A robot's turret works through 90 degrees each way and must come to rest by 100, where its leads run out. A round steel stop, 7 to 8 mm across, is fixed to the deck 93.5 mm from the turret's axis. It runs in a groove in the underside of the turret's ring, 9 mm wide and 5.5 mm deep, and the groove's ends reach the stop's centre at 113.5 degrees. At each end a buffer has to catch the turret if the control fails at full speed: 106 rpm with about 0.03 kg m², or 1.8 J. The motor's rotor, geared 56.5:1 to the turret, then turns at 6000 rpm with about 5 x 10^-6 kg m² and brings another 1.0 J. The motor may also go on pushing, for about 0.2 J more: 3.0 J in all. Below the groove there are 3 mm of air. Two a year, used indoors.

If the stop touches at 91 degrees, just clear of the working range, the buffer has to soak up 3.0 J within 9 degrees, which is 14.7 mm at this radius. That means an average force of about 204 N.

I make it 20 degrees long, or 33 mm, seated against the groove's end. The stop then touches at 91 degrees, 1 beyond the working range. Stopping by 100 squeezes the rubber by up to 45%, and needs an average of about 204 / (7 x 5) = 5.8 MPa on its end. That calls for a hard grade, 90 Shore A: with a modulus of about 21 MPa it averages 7.2 MPa over such a squeeze, or 3.7 J. A buffer of 18 degrees would be touched only at 93 and take up about 2.3 J by 100, so the turret would run on to nearly 101. The figures rest on an estimated inertia and modulus, so the stop is still to be tested.

Rubber that is squeezed must go somewhere. At 7 mm wide it leaves 1 mm on each side of the 9 mm groove, and it can also bulge down into the air gap.

It is a flat arc with radial ends, laser-cut from 5 mm NBR sheet and glued to the groove's roof.

The part in CadQuery (millimetres):

```python
"""Turret buffer."""

import math
import cadquery as cq


def polar(radius, angle, centre=(0, 0)):
    return centre[0] + radius * math.cos(math.radians(angle)), centre[1] + radius * math.sin(math.radians(angle))


STOP_R = 93.5
BUFFER_W, BUFFER_T, BUFFER_ARC = 7, 5, 20  # the arc is in degrees; at 18 the turret would run on past 100


def sector(radius, width, half_angle, turn=0):
    """A stretch of a ring about the origin, with radial ends."""
    inner, outer = radius - width / 2, radius + width / 2
    return (
        cq.Workplane("XY")
        .moveTo(*polar(inner, turn - half_angle))
        .lineTo(*polar(outer, turn - half_angle))
        .threePointArc(polar(outer, turn), polar(outer, turn + half_angle))
        .lineTo(*polar(inner, turn + half_angle))
        .threePointArc(polar(inner, turn), polar(inner, turn - half_angle))
        .close()
    )


outline = sector(STOP_R, BUFFER_W, BUFFER_ARC / 2)
buffer = outline.extrude(BUFFER_T)

result = buffer
```
